Please design the shaft of a flooded propeller motor. Take the rotor disc's inner face as zero, positive towards the propeller.

Two plastic bushes of 6 mm bore support the shaft, from −6 to 0 and from −32 to −26. The rotor disc, of aluminium 6061-T6, is 5 mm thick with a 4 mm bore, and has to stay concentric. The propeller's hub follows from 5 to 12, with a 4.3 mm hole. Beyond it comes a self-locking M4 dome nut, 6.5 mm deep inside. A bought collar, 6 x 12 x 8 mm, sits from −40.2 to −32.2 and stops the shaft from moving out. Its M4 set screw is at −36.2.

Thrust is about 40 N in either direction. Torque passes from rotor to propeller directly. It runs at 3,600 rpm in sea water without grease; 600 a year.

Since the torque bypasses the shaft, it needs only to guide the rotor and carry 40 N along its axis. Corrosion and wear in the bushes decide the material: stainless steel 316, turned, with a ground journal.

The journal is 5.97 mm, which leaves 0.03 mm in the bushes for a film of water. It runs from −41 to 0 and ends in a shoulder for the disc. The next 5 mm sit in the disc's bore and keep it true. A light fit is enough for that, but as drawn they are 4.03 mm across: 0.03 on 4 mm is 0.75%, and the disc's aluminium yields at about 0.4%. Before the shaft is made, this seat must come down to 4.004 to 4.012 mm (m6), for a bore reamed to H7 (4.000 to 4.012 mm). It is then 0.012 mm tight at most, or 0.3%; at its loosest it has 0.008 mm of play, and the disc sits at most 0.004 mm off centre. The nut also clamps disc and hub against the shoulder, so the press alone does not hold them.

The M4 thread ends at 17.5, so 5.5 mm enter the nut and the tip stays 1 mm clear of its dome.

A flat, 6 mm long and 2.5 mm from the axis, is milled under the collar's set screw. The screw bears on it squarely, and its burr cannot score a bush when the shaft is drawn out.

The part in FreeCAD (millimetres):

```python
"""Thruster shaft. z points to the propeller; the rotor disc's inner face, the brief's zero, is at z = 33."""

import FreeCAD as App
import Part
from FreeCAD import Vector

DISC_Z = 33
DISC_T = 5
SHAFT_D = 6
SHAFT_END = -8
SHAFT_TIP = 50.5
COLLAR_Z = -7.2
SHAFT_M = 4


def section(*corners):
    """The half section of a round piece, through (diameter, z)."""
    points = [Vector(d / 2, 0, z) for d, z in corners]
    return Part.Face(Part.makePolygon(points + points[:1]))


def shaft_section():
    journal, seat = SHAFT_D - 0.03, SHAFT_M + 0.03  # runs in the bushes; 0.03 tight in the disc, which the propeller's nut also holds on its shoulder
    return section(
        (0, SHAFT_END),
        (journal - 2 * 0.4, SHAFT_END),
        (journal, SHAFT_END + 0.4),
        (journal, DISC_Z),
        (seat, DISC_Z),
        (seat, DISC_Z + DISC_T),
        (SHAFT_M, DISC_Z + DISC_T + 0.5),
        (SHAFT_M, SHAFT_TIP - 0.5),
        (SHAFT_M - 2 * 0.5, SHAFT_TIP),
        (0, SHAFT_TIP),
    )


SHAFT_FLAT = 2.5

shaft = shaft_section().revolve(Vector(0, 0, 0), Vector(0, 0, 1), 360)
flat = Part.makeBox(SHAFT_D, SHAFT_D, 6, Vector(-SHAFT_D / 2, SHAFT_FLAT, COLLAR_Z + 4 - 6 / 2))
shaft = shaft.cut(flat)  # for the collar's set screw

result = shaft
Part.show(result)
```
